Each arm has three seams of this size, where one link's spigot is held in another's lip by sixteen radial screws; 3,000 parts a year cover and seal them. The lip is Ø99 mm and lies in a groove between two shoulders of about Ø102. At one seam the groove is 9 mm wide and both shoulders stand still. At the other two it is 8.7 mm wide, and one side is a loose plastic sliding ring, which this part must keep pressed against a housing that turns at up to 175°/s. To reach the screws, a technician moves the part aside over a barrel of up to Ø103 and puts it back. Milk, steam and wet cloths are daily company.

It must stretch over a Ø103 barrel and come back, seal at both edges and act as a light spring, all of which a closed rubber ring does without fasteners. EPDM withstands steam and water, and a simple pressed mould gives the section.

The bore is Ø97, about 2% under the lip, so the ring grips and stays with it. Passing the barrel stretches it by 6%. The width is 9.4 mm: 0.4 mm more than the fixed groove and 0.7 mm more than the turning ones. That squeeze seals both shoulders and presses the sliding ring on its housing.

The section is 2.5 mm thick, so the fitted ring, about Ø104, stands 1 mm proud of a Ø102 barrel and 0.5 mm proud of a Ø103 one. Its outer edges have a 0.6 mm radius, over which a cloth slides.

The part in OpenSCAD (millimetres):

```openscad
// Large band.

$fn = 180;

BAND_W = 9;
BAND_T = 1.5;
BAND_STRETCH = 0.02;
BAND_SQUEEZE = 0.4;  // a band is so much wider than its groove, and seals on both shoulders
EDGE_R = 0.6;

d = 102;  // barrel
r = d / 2;
lip_r = r - BAND_T;
band_r = round(10 * (lip_r * (1 - BAND_STRETCH) - 0.05)) / 10;

h = (BAND_W + BAND_SQUEEZE) / 2;

// Half section of the band, its outer corners rounded
module half_section() {
    hull() {
        translate([band_r, -h])
            square([r - EDGE_R - band_r, 2 * h]);
        for (z = [-1, 1])
            translate([r - EDGE_R, z * (h - EDGE_R)])
                circle(EDGE_R, $fn = 48);
    }
}

// as moulded, 2% under the lip's size, so that it grips; stretched on, it stands up to 1 further out
module band() {
    rotate_extrude()
        half_section();
}

band();
```
